Once a battery has been filled, its six fill ports are closed for good with one part, fitted from above.

The ports lie in a row at a pitch of 28 mm, in a recess 2 mm deep in the PP lid. Each is 12 mm across for the first 3 mm, with a small lead-in, then opens out to 13.6 mm and widens to 13.8 at the bottom; it is 8 mm deep. The recess is about 165.5 mm long. From the row's centreline it is free for 11.7 mm on one side and 12.2 mm on the other.

The part has to hold against 39 kPa of gas from below, keep acid in when the battery is tipped, and finish flush with the deck, where a hold-down strap bears on it. Nobody should be tempted to open it.

Gas pushes on each port with 113 mm² x 0.039 MPa = 4.4 N, about 26 N on all six, so friction alone is not what I want to rely on. Each plug has a bead 0.3 mm high that snaps behind the 3 mm land, where the port opens out.

The seal itself is squeeze: the plug is 12.8 mm across in a 12 mm port. That needs a material that gives, so the part is an acid-resistant TPE, and the plugs are hollow, with walls 1.6 mm thick where they seal. Below the bead they narrow to 11.4 mm at the tip, which lets all six find their ports together.

One strip, 165 x 23 x 2 mm, carries the plugs and fills the recess flush, with no tab or slot to pull on. Injection moulding makes it in one shot, and the beads are soft enough to strip from the mould, so no parting line crosses the seals.

CAD program (CadQuery, mm):

```python
"""Sealing strip."""

import cadquery as cq

CELLS = 6
CELL_PITCH = 28
STRIP_L, STRIP_W, STRIP_T = 165, 23, 2
PORT_D = 12
PORT_SEAT = 3
PLUG_L, PLUG_WALL, PLUG_GRIP, BEAD = 6, 1.6, 0.8, 0.3

# drawn unsqueezed in the port's seat
r = (PORT_D + PLUG_GRIP) / 2
plug = (
    cq.Workplane("XZ")
    .polyline([
        (r - PLUG_WALL, 0),
        (r - PLUG_WALL + 0.1, -PLUG_L),
        (PORT_D / 2 - BEAD, -PLUG_L),
        (r + BEAD, -PORT_SEAT - BEAD),
        (r + BEAD, -PORT_SEAT),
        (r, -PORT_SEAT),
        (r, 0),
    ])
    .close()
    .revolve(360, (0, 0, 0), (0, 1, 0))
)
plugs = (
    cq.Workplane("XY")
    .rarray(CELL_PITCH, 1, CELLS, 1)
    .eachpoint(lambda loc: plug.val().moved(loc))
)

strip = (
    cq.Workplane("XY")
    .box(STRIP_L, STRIP_W, STRIP_T, centered=(True, True, False))
    .faces(">Z")
    .edges()
    .fillet(0.4)
    .union(plugs)
)

result = strip
```
